A belt motor stands on a 10 mm aluminium plate whose underside must stand 52 mm above a robot's 8 mm steel floor. Four M6 × 70 screws pass down through 6.6 mm holes in the plate and into threads in the floor. Something has to hold the two apart round each screw and keep the motor plate from shifting under about 200 N of belt pull. The place is dry but dusty. Each robot has four of these points, so 120 pieces go in a year.

The screws already join plate and floor, so all that is missing is a sleeve round each. It is turned from 6061-T6 bar, drilled 6.6 mm to pass the M6 screw, and parted off at 52 mm. All four must be equally long or the motor would lean.

The outside is 14 mm. That gives an end face of 0.785 × (14² − 6.6²) = 120 mm². A tight M6 screw pulls about 9 kN, so the sleeve sees 75 MPa, well under the alloy's yield.

The belt's pull is held by friction at the end faces. Four screws at 9 kN and a friction of 0.15 hold 5.4 kN against 200 N, so the sleeves need no spigots or dowels. Plain ends also mean that they can't be fitted the wrong way up.

CAD program (CadQuery, mm):

```python
"""Drive spacer."""

import cadquery as cq

SKIRT_Z = 40
BASE_T = 8
FLOOR_Z = SKIRT_Z + BASE_T
DRIVE_PLATE_Z = 100
CLEARANCE = {3: 3.4, 4: 4.5, 5: 5.5, 6: 6.6, 8: 9, 10: 11}

result = (
    cq.Workplane("XY")
    .circle(14 / 2)
    .circle(CLEARANCE[6] / 2)
    .extrude(DRIVE_PLATE_Z - FLOOR_Z)
)
```
